- Panel on top of a robot's forearm, where users plug in their gripper.
- Forearm: a flat recess, 56 mm along the arm and 82 across, with an opening of 36 x 66 in its middle. M3 threads lie at ±23 along and ±22 across.
- To be carried, in any arrangement: a 15-pin D-sub socket (nose 16.8 mm, flange 31 x 12.5, M3 screw locks 25 mm apart); two air unions with M14x1 threads and 17 mm hexagons; an M8x1 Ethernet socket with a 10 mm nut.
- Nuts and tails must pass the opening, since the panel is wired first and fitted afterwards.
- The forearm rolls and accelerates hard; plugs are changed by hand.
- Dry air with carton dust; no paint. One for each of 600 robots a year.

Four connectors have to share an opening only 36 mm wide. The D-sub takes the middle, lengthwise, with an air union on each side of it. Each union is moved 6 mm off the middle line, in opposite directions. Beside one of them this leaves a place for the Ethernet socket, 17 mm away, so that a 17 mm and a 10 mm hexagon clear each other by over 1 mm. The outermost corner lies 16.8 mm from the middle, inside the opening's 18.

The plate is 54 x 80 mm with 6 mm corners, which gives 1 mm of play all round in its recess. Four holes near the edges match the forearm's threads.

I use 3 mm stainless 304, laser-cut, tapped for the two screw locks, deburred and passivated. It gives M3 six turns of thread, stays flat when plugs are pulled, and needs no paint where hands and tools rub.

The part in OpenSCAD (millimetres):

```openscad
/* User plate. */

$fn = 96;

clearance_3 = 3.4;  // clearance hole of an M3 screw

thick_sheet = 3;
user_plate = [54, 80];
user_holes = [[23, 22], [23, -22], [-23, 22], [-23, -22]];

// IEC 60807 D-sub, three rows
shell_nose = 16.8;
shell_screws = [[12.5, 0], [-12.5, 0]];
shell_thread = 3;

user_lan_at = [-11, 22];
user_lan_thread = 8;
user_air_at = [[6, 21], [-6, -21]];
air_thread = 14;


module oblong(size, radius) {
    offset(r = radius)
        square([size.x - 2 * radius, size.y - 2 * radius], center = true);
}

module discs(d, points) {
    for (p = points)
        translate(p) circle(d = d);
}

module dsub_cutout(play = 1) {
    oblong([shell_nose + 1.7 + play, 10 + play], 2);
}

module user_plate_blank() {
    difference() {
        oblong(user_plate, 6);
        discs(clearance_3, user_holes);
        dsub_cutout();
        discs(air_thread + 0.4, user_air_at);
        discs(user_lan_thread + 0.4, [user_lan_at]);
    }
}


linear_extrude(thick_sheet)
    difference() {
        user_plate_blank();
        discs(shell_thread, shell_screws);
    }
```
